- The rear support of a prosthetic palm, between wrist plate and knuckle block. It also carries the circuit board and the back cover.
- Positions are from the wrist plate's top on the forearm axis: x to the thumb, y to the back, z to the fingers.
- Wrist plate: M3 screws from below at (±6, 13).
- Knuckle block: a flat at y 15, about 7.5 mm wide round x -1.6, under an overhanging rim at z 77 that slopes 4.5 degrees, up toward the thumb. M2 thread there at x -3.1, z 74.4, and a 2 mm dowel at x 0.1, z 74.8.
- Board: front face at y 17.6, M2 screws at x 0, z 26 and 49.2. Cover: M2 screws at x 0, z 44, through the board, and z 66, where the cover's boss also seats at y 17.6.
- Two outer finger drives need backing when the palm is pressed. Their feet are 12 mm wide and 2 mm thick, with the rear corners cut off 1 mm across and 2 mm deep; the upper edges of the feet's rear faces are centred at (24.9, 12.0, 26.7), leaning 4 degrees, and (-23.5, 9.8, 19.7), leaning 9.3 and turned 15.
- Two inner drives fill the space in front, with a narrow gap between them at x 0, about 4 mm wide at y 12.5. The hubs of their gears reach back to y 10.8, and the teeth, above z 19.7, to y 13.5.
- Up to 500 N presses down from the knuckles. 400 needed yearly.

The load is a push along a slim strip, so stiffness matters more than area. I mill it from 7075: a strip 9 mm wide and 2 mm thick, with a rib 3.5 × 2.5 mm that uses the gap between the inner drives. The rib makes the strip nearly seven times as stiff in bending.

The upper end bears under the knuckle block's rim, so the 500 N bypasses the M2 screw; the dowel takes pulls. The weakest section runs through screw hole and dowel hole, 3 × 2 mm: 83 MPa if the spine carried everything.

Two arms reach out to the outer drives. Each has a step milled at its drive's own angle, with 0.1 mm of play, so the arm backs the foot without forcing it on assembly. Between them the arms are thinned to clear the inner drives' gears. Low bosses set the board's height, and the foot is 7.5 mm deep for its M3 threads.

The model, in FreeCAD:

```python
"""Spine. Heights here are 34 mm more than in the brief: the wrist plate's top is at z = PALM_BASE."""

import math
import FreeCAD as App
import Part
from FreeCAD import Vector

PALM_BASE = 34
SPINE_FEET = [(-6, 13), (6, 13)]
FINGERS = {"index": ((29.5, 7, 127), 4, -0.5, "short", "long"),
           "middle": ((9, 9, 129), 1, 4, "long", "long"),
           "ring": ((-11.8, 9, 128), -3.5, 9, "medium", "medium"),
           "little": ((-33, 5, 119.5), -9.3, 15, "short", "short")}
FOOT_TOP = -66.5
DRIVE_W = 12
FOOT_BACK = 5
RIM_Z = 111
RIM_TILT = 4.5
COVER_SCREWS = (78, 100)               # z of the cover's screws
SPINE_FRONT, SPINE_BACK, SPINE_RIB, SPINE_HEAD = 15, 17, (3.5, 2.5), (-5.2, 2)
SPINE_SCREW, SPINE_DOWEL = (-3.1, 108.4), (0.1, 108.8)
SPINE_FOOT_Y, YOKE_FRONT, YOKE_TOP, YOKE_TIP, YOKE_PLAY = 9.5, 11.3, 53, 15.5, 0.1
YOKE = [(9.5, 39), (9.5, 42, 3.1), (19, 50.5, 4), (23.5, 57.5, 2), (23.5, 62, 1), (YOKE_TIP, 62, 1), (YOKE_TIP, YOKE_TOP, 3.1),
        (-12.5, YOKE_TOP, 3.1), (-YOKE_TIP, 55.5), (-22.5, 55.5, 1), (-22.5, 51, 1), (-9.5, 42, 3.1), (-9.5, 39)]
BOARD_Y = 17.6
BOARD_SCREWS = [(0, 60), (0, 83.2)]
KNUCKLES = {name: App.Placement(Vector(*at), App.Rotation(Vector(0, 1, 0), splay) * App.Rotation(Vector(0, 0, 1), turn))
            for name, (at, splay, turn, _, _) in FINGERS.items()}
TO_BACK = Vector(0, 1, 0)


def outline(corners, y):
    """A flat face through corners (x, z) or (x, z, radius)."""
    spots, runs = [Vector(c[0], y, c[1]) for c in corners], []
    for k, corner in enumerate(corners):
        here = spots[k]
        if len(corner) < 3:
            runs.append([here])
            continue
        back = (spots[k - 1] - here).normalize()
        on = (spots[(k + 1) % len(spots)] - here).normalize()
        radius, half = corner[2], back.getAngle(on) / 2
        leg, crown = radius / math.tan(half), radius / math.sin(half) - radius
        runs.append([here + back * leg, here + (back + on).normalize() * crown, here + on * leg])
    edges = []
    for before, run in zip(runs[-1:] + runs, runs):
        edges.append(Part.LineSegment(before[-1], run[0]).toShape())
        if len(run) > 1:
            edges.append(Part.Arc(*run).toShape())
    return Part.Face(Part.Wire(edges))


def mirrored(half):
    return half + [(-corner[0], *corner[1:]) for corner in half[::-1]]


def front_prism(corners, front=-60, back=60):
    """An outline in (x, z) between two values of y."""
    return outline(corners, front).extrude(Vector(0, back - front, 0))


def rod_to_back(d, length, x, y, z):
    return Part.makeCylinder(d / 2, length, Vector(x, y, z), TO_BACK)


OUTER_DRIVES = {"index": 1, "little": -1}      # and the way out of the palm, along x


def make_spine():
    """Joins wrist plate and knuckle block behind the drives and carries the board and the cover. A step in each arm takes the inner rear corner of a drive's foot.
    Its end bears under the knuckle block's rim when the hand is leant on, and a dowel takes the pull of what is carried"""
    bosses = BOARD_SCREWS + [(0, z) for z in COVER_SCREWS]
    left, right = ((x, RIM_Z + x * math.tan(math.radians(RIM_TILT)), 0.5) for x in SPINE_HEAD)

    arms = front_prism(YOKE, SPINE_FOOT_Y, SPINE_FRONT)
    arms = arms.cut(front_prism(mirrored([(YOKE_TIP, PALM_BASE), (YOKE_TIP, 70)]), back=YOKE_FRONT))      # room for the inner drives' gears
    width = DRIVE_W + 2 * YOKE_PLAY
    foot = Part.makeBox(width, 10, 30, Vector(-width / 2, FOOT_BACK + YOKE_PLAY - 10, FOOT_TOP - 15))
    for digit in OUTER_DRIVES:
        arms = arms.cut(foot.transformed(KNUCKLES[digit].toMatrix()))

    spine = front_prism([(9.5, PALM_BASE), (9.5, 43), (4.5, 43, 3.1), (4.5, 96, 3), (right[0], 104, 4), right, left, (left[0], 107.2, 1), (-4.5, 105.5, 3.1),
                         (-4.5, 43, 3.1), (-9.5, 43), (-9.5, PALM_BASE)], SPINE_FRONT, SPINE_BACK)
    base = front_prism([(-9.5, PALM_BASE), (9.5, PALM_BASE), (9.5, 43), (-9.5, 43)], SPINE_FOOT_Y, SPINE_FRONT)
    rib = front_prism(mirrored([(6, YOKE_TOP - 1), (6, YOKE_TOP), (SPINE_RIB[0] / 2, YOKE_TOP, 3.1), (SPINE_RIB[0] / 2, 105, 1.5)]),
                      SPINE_FRONT - SPINE_RIB[1], SPINE_FRONT)
    for part in [base, arms, rib]:
        spine = spine.fuse(part).removeSplitter()
    spine = spine.multiFuse([rod_to_back(5.6, BOARD_Y - SPINE_BACK, x, SPINE_BACK, z) for x, z in bosses]).removeSplitter()

    holes = [rod_to_back(2, 8, x, SPINE_BACK - 5, z) for x, z in bosses]
    holes += [rod_to_back(2.2, 3, SPINE_SCREW[0], SPINE_FRONT, SPINE_SCREW[1]),
              rod_to_back(2, 3, SPINE_DOWEL[0], SPINE_FRONT, SPINE_DOWEL[1])]
    holes += [Part.makeCylinder(1.5, 7, Vector(x, y, PALM_BASE)) for x, y in SPINE_FEET]
    for hole in holes:
        spine = spine.cut(hole)
    return spine.removeSplitter()


result = make_spine()
Part.show(result)
```
